An energy chain on a gantry's moving beam brings cables to the head. This part carries the chain's lower run and keeps it in line. Datum: the beam's mid-length x = 0, the chain's middle line y = 0, the beam's top z = 0.

- Beam: x = ±395, y = -3 to 33. M3 threads at y = 29.3, x = -370, -200, -30, 120. M4 threads at (-344, 10), (-355, 10) and (-385, 14), for the chain's end and the earth. In front of it, a module's side lies 3 mm lower.
- Chain: 50 wide, 30 high, bend radius 45. Its fixed end takes M4 screws at x = -344 and -355, y = 10. At full travel the lower run reaches x = 316.
- Its upper run passes 90 mm above the lower.
- An M4 earth stud at (-385, 14).
- Cables enter at the -x end.
- The beam accelerates sideways to the chain at 10 m/s².
- Indoors. 200 a year.

The chain needs a floor and two sides, so the tray is a U of 1.5 mm stainless 304, laser-cut, deburred and bent twice. At 200 a year that needs no tooling.

Inside it is 73 mm wide for a 50 mm chain. The extra width lets the beam's screws sit beside the chain: their heads clear it by about 1.5 mm. The sides are 42 high, about 10 above the lower run, so it can't climb out when the beam accelerates, and they stay well below the upper run.

It is 691 mm long, from x = -403 to 288. At full travel the last 28 mm of the lower run therefore lies beyond the tray, with just over half its width above the beam's own top, 1.5 mm lower.

The upper corners of the sides are clipped by 6 mm, because hands and cables pass there. That alone would leave 679 mm of each side's upper edge as sharp as the laser cuts it, enough to cut a hand or a cable's sheath. So the blank is deburred on both faces while it is still flat, and every edge, those of the holes too, is broken by about 0.3 mm. The program leaves this finish to a note.

The part in CadQuery (millimetres):

```python
"""Y tray."""

import cadquery as cq

CLEARANCE = {3: 3.4, 4: 4.5}
SHEET = 1.5

# Y tray
start, length, width, high = -403, 691, 76, 42
screws, screw_row = (-370, -200, -30, 120), 29.3
earth = (-385, 14)
TRAY_CORNER = 6  # finish, not modelled: deburr the flat blank on both faces, and break every edge by about 0.3

# Y chain
fixed, across = -320, 0
end_holes = ((24, 35), 10)

Y_END_SCREWS = [(fixed - x, across + end_holes[1]) for x in end_holes[0]]

# right-angled bends, with an inside radius of one thickness
inside = (
    cq.Workplane("XY", origin=(start, 0, SHEET))
    .box(length, width - 2 * SHEET, high, centered=(False, True, False))
    .edges("|X and <Z")
    .fillet(SHEET)
)
channel = (
    cq.Workplane("XY", origin=(start, 0, 0))
    .box(length, width, high, centered=(False, True, False))
    .edges("|X and <Z")
    .fillet(2 * SHEET)
    .cut(inside)
    .edges("|Y and >Z")
    .chamfer(TRAY_CORNER)
)

beam_holes = (
    cq.Workplane("XY")
    .pushPoints([(x, screw_row) for x in screws])
    .circle(CLEARANCE[3] / 2)
    .extrude(SHEET)
)
chain_and_earth_holes = (
    cq.Workplane("XY")
    .pushPoints([*Y_END_SCREWS, earth])
    .circle(CLEARANCE[4] / 2)
    .extrude(SHEET)
)

result = channel.cut(beam_holes).cut(chain_and_earth_holes)
```
